A 30x zoom camera module giving off 4 W needs a body that hangs on a gimbal's tilt motor outdoors; the origin is where the tilt axis x crosses the line of sight z, and y is up. The motor's 30 mm rotating face lies at x = -20, facing the camera, with an 8.92 mm spigot and three M2 threads at 9.5 mm radius and 66, 181 and 311° from the line of sight, counted downward; a wider flange ends at x = -29.7 and must stay outside. Front and rear lids close the body at z = 35 and -30 with M2 screws at (±23.8, ±23.8), the module and its board fill x = -15.5 to 18 and y = -24 to 25, and the body must stay within 46 mm of the tilt axis. 3,000 a year.

Lids close both ends, so everything between can be one constant section: a 6063 extrusion, sawn to 65 mm, then drilled and tapped. It also spreads the module's heat.

The section is 58 mm square with bevelled corners and 1.2 mm walls. Its corners are solid where the lid screws go. Thirteen grooves in the top, 0.8 mm deep, add about a third to that face's area.

An inner wall, 2.5 mm thick at x = -20, carries the tilt motor's face. The outer wall has a 31 mm hole, so the rotor sinks into the body and its flange stays 0.7 mm outside. This keeps the motor close to the module.

Three 5 mm holes in the opposite wall let a driver reach the motor's screws before the module goes in. Left open, they would let in dust and, outdoors, rain onto the live module and its board. So a self-adhesive plastic disc, 30 mm across and centred on the tilt axis, is stuck over all three holes once the motor's screws are tight. The holes reach 12 mm from the axis, so the disc has 3 mm to stick on all round. Taking the motor off means peeling the disc away and sticking on a new one.

CAD program (CadQuery, mm):

```python
"""Zoom case."""

import math
import cadquery as cq


def polar(radius, *angles):
    return [(radius * math.cos(math.radians(a)), radius * math.sin(math.radians(a))) for a in angles]


def mirrored(half):
    """A closed outline from its half on +x, given from the bottom up."""
    return half + [(-x, y) for x, y in reversed(half)]


PITCH = 0.4  # M2
UNIT_L = 18
ROTOR_D = 30
SPIGOT_D = 9
UNIT_SCREW_ANGLES = (0, 115, 245)  # uneven, so that the motor's face fits only one way round
FLANGE_T = 2.5
ROTOR_CLOCK = 66
YOKE_REACH = 38
HALF_W, HALF_H, BACK, FRONT = 29, 29, -30, 35
CASE_WALL, CASE_CORNER, BULKHEAD_T = 1.2, 6, FLANGE_T
BULKHEAD_X = UNIT_L - YOKE_REACH
ROTOR_SCREWS = polar(9.5, *[90 + ROTOR_CLOCK + a for a in UNIT_SCREW_ANGLES])
LENGTH = FRONT - BACK

# Outline: cooling grooves on top, two lines on each upper bevel
grooves = [(3 * k + x, HALF_H - z) for k in range(6, -7, -1) for x, z in ((0.9, 0), (0.6, 0.8), (-0.6, 0.8), (-0.9, 0))]
lines = [(HALF_W - along - deep, HALF_H - CASE_CORNER + along - deep) for middle in (2, 4)
         for along, deep in ((middle - 0.35, 0), (middle - 0.2, 0.3), (middle + 0.2, 0.3), (middle + 0.35, 0))]
right = [
    (HALF_W - CASE_CORNER, -HALF_H),
    (HALF_W, CASE_CORNER - HALF_H),
    (HALF_W, HALF_H - CASE_CORNER),
    *lines,
    (HALF_W - CASE_CORNER, HALF_H),
]
outline = right + grooves + mirrored(right)[len(right):]

# Rooms: solid corners, and a bulkhead for the tilt rotor
w, h = HALF_W - CASE_WALL, HALF_H - CASE_WALL
top, inner = h - 0.8, BULKHEAD_X + BULKHEAD_T
room = [(inner, -h), (w - 6.5, -h), (w - 6.5, 5 - h), (w - 5, 6.5 - h), (w, 6.5 - h),
        (w, h - 6.5), (w - 5, h - 6.5), (w - 6.5, h - 5), (w - 6.5, top), (inner, top)]
rotor_room = [(-w, 6.5 - h), (BULKHEAD_X, 6.5 - h), (BULKHEAD_X, h - 6.5), (-w, h - 6.5)]

base = cq.Workplane("XY", origin=(0, 0, BACK))
body = base.polyline(outline).close().extrude(LENGTH)
for points in (room, rotor_room):
    body = body.cut(base.polyline(points).close().extrude(LENGTH))

# The tilt rotor's opening, and its spigot and screws in the bulkhead
bulkhead = cq.Workplane("YZ", origin=(BULKHEAD_X, 0, 0))
body = (
    body
    .cut(cq.Workplane("YZ", origin=(-HALF_W, 0, 0)).circle((ROTOR_D + 1) / 2).extrude(HALF_W + BULKHEAD_X))
    .cut(bulkhead.circle(SPIGOT_D / 2).extrude(3))
    .cut(bulkhead.pushPoints(ROTOR_SCREWS).circle(2.2 / 2).extrude(3))
)

# for the driver; a 30 mm disc is then stuck over all three
body = body.cut(cq.Workplane("YZ", origin=(HALF_W, 0, 0)).pushPoints(ROTOR_SCREWS).circle(5 / 2).extrude(-2))

# Tapped M2 holes in the corners of both ends
drill_d, drill_depth = 2 - PITCH, 5 + 2.5 * PITCH
tapped = (
    cq.Workplane("XZ")
    .polyline([(0, -0.3), (1, -0.3), (1, 5), (drill_d / 2, 5), (drill_d / 2, drill_depth), (0, drill_depth + 0.3 * drill_d)])
    .close()
    .revolve(360, (0, 0), (0, 1))
    .val()
)
for z, along in ((BACK, 1), (FRONT, -1)):
    holes = (
        cq.Workplane(cq.Plane((0, 0, z), (1, 0, 0), (0, 0, along)))
        .rarray(2 * (HALF_W - 5.2), 2 * (HALF_H - 5.2), 2, 2)
        .eachpoint(lambda loc: tapped.moved(loc), useLocalCoordinates=True)
    )
    for hole in holes.vals():
        body = body.cut(cq.Workplane(obj=hole))

result = body
```
